A drone lands on two legs and a tail foot. Each leg hangs under a boom and stands in the airstream in flight.

- Datum: the leg's underside for heights, and the boom's middle for distances along it. Forward is negative.
- The boom's flat seat is 248.8 mm up. It is about 31 mm wide and runs from -108.5 to 26.5 mm.
- It has four M4 threads, 22 mm apart across and 96 mm along, centred at -41 mm.
- A rubber sole, 13 x 66 mm with round ends, is bonded underneath, centred at -89 mm.
- A carbon rod, 6 mm across and 233 mm long, is bonded inside for stiffness.
- The leg leans inward by 4.5° with the boom.
- Landing load: 222 N, upright.
- Gravel, grass, -10 to 40 °C.
- Two per aircraft, 100 a year.

The lean turns 222 N into a side push of 222 × sin 4.5° = 17 N, or 4.3 N m at the seat. Nylon is tough on gravel but soft, so the carbon rod stiffens it. The rod alone would see 4,300 / 21 mm³ = 200 MPa, and the nylon shares that load.

I print the leg in PA12 as a streamlined blade. It grows from 46 mm of chord and 8 mm of thickness at the foot to about 126 mm and 14 mm at the top, as the bending does. It is solid for the lowest 45 mm, where stones strike, and hollow above, with side walls of 1.5 mm where the blade is thickest, thinning to about 0.8 mm at the hollow's rear edge.

The foot is 5 mm thick and matches the sole. A 5 mm flange, 31 x 134 mm, spreads the load over the boom's seat, with four 4.5 mm holes. The rod slides in from the top through a 6.3 mm bore. Two 5.5 mm holes beside it let the powder out.

The model, in CadQuery:

```python
"""Leg."""

import math
import cadquery as cq

SLIP = 0.3  # play on the diameter of a printed bore
EDGE = 1.2
BOOM_Z = 270
CANT = 4.5
LEG_ROWS = [(0, -112, -66, 8), (245, -104, 22, 14)]  # above the foot, leading edge, trailing edge, thickness
FOOT_Y, FOOT, SOLE = -89, (13, 66, 5), 2
STRUT_ROD = 6
STRUT_WALL = 1.5
LEG_SEAT, LEG_FLANGE, LEG_SCREWS = -19.5, (31, 134, 5), (22, 96)
LEG_ROD = ((-97, 14), (-66, 246))
LEG_DROP = (BOOM_Z - FOOT[0] / 2 * math.sin(math.radians(CANT))) / math.cos(math.radians(CANT)) - SOLE
LEG_Y = sum(LEG_ROWS[1][1:3]) / 2


def blend(a, b, share):
    return tuple(u + (v - u) * share for u, v in zip(a, b))


def between(rows, x):
    """The row at x, on the straight line through the two rows."""
    return blend(*rows, (x - rows[0][0]) / (rows[1][0] - rows[0][0]))


def shut(points):
    """A smooth line through the points, closed by a straight one."""
    points = [cq.Vector(*p) for p in points]
    spline = cq.Edge.makeSpline(points, parameters=list(range(len(points))))
    return cq.Wire.assembleEdges([spline, cq.Edge.makeLine(points[-1], points[0])])


def foil(lead, trail, thick, side, end=1.0, count=14):
    """Points (y, z) from nose to tail along the upper (1) or lower (-1) face of a four-digit aerofoil."""
    points = []
    for k in range(count + 1):
        u = end * (k / count) ** 2
        half = 5 * thick * (0.2969 * math.sqrt(u) - 0.126 * u - 0.3516 * u ** 2 + 0.2843 * u ** 3 - 0.1036 * u ** 4) + EDGE / 2 * u
        points.append((lead + u * (trail - lead), side * half))
    return points


def foil_loop(*sizes, **more):
    """Once round an aerofoil: from the tail over its back to the nose, and underneath to the tail."""
    return foil(*sizes, 1, **more)[:0:-1] + foil(*sizes, -1, **more)


def foil_wire(height, *sizes, **more):
    return shut([(-z, y, height) for y, z in foil_loop(*sizes, **more)])


def strut_body(rows, z0, z1, end=1.0):
    """An upright blade between two heights: the leg's, or the hollow in it."""
    return cq.Workplane(obj=cq.Solid.makeLoft([foil_wire(z, *between(rows, z)[1:], end=end) for z in (z0, z1)], True))


top = LEG_DROP + LEG_SEAT

foot = (
    cq.Workplane("XY", origin=(0, FOOT_Y, 0))
    .slot2D(FOOT[1], FOOT[0], 90)
    .extrude(FOOT[2])
    .faces(">Z")
    .edges()
    .fillet(2)
)

flange = (
    cq.Workplane("XY", origin=(0, LEG_Y, top - LEG_FLANGE[2]))
    .box(*LEG_FLANGE, centered=(True, True, False))
    .edges("|Z")
    .fillet(8)
    .faces(">Z")
    .workplane()
    .rarray(*LEG_SCREWS, 2, 2)
    .hole(4.5)
)

hollow = strut_body(
    [(z, lead + 3, trail, thick - 2 * STRUT_WALL) for z, lead, trail, thick in LEG_ROWS], 45, top - 12, end=0.72
)

rod_start = cq.Vector(0, *LEG_ROD[0])
rod_run = cq.Vector(0, *blend(*LEG_ROD, 1.03)) - rod_start
rod = (
    cq.Workplane(cq.Plane(origin=rod_start, xDir=(1, 0, 0), normal=rod_run))
    .circle((STRUT_ROD + SLIP) / 2)
    .extrude(rod_run.Length)
)

pegs = (
    cq.Workplane("XY", origin=(0, LEG_Y, top - 14))
    .pushPoints([(0, -42), (0, 4)])
    .circle(5.5 / 2)
    .extrude(15)
)

leg = (
    foot.union(strut_body(LEG_ROWS, 2, top - 1))
    .union(flange)
    .cut(hollow)
    .cut(rod)
    .cut(pegs)
)

result = leg
```
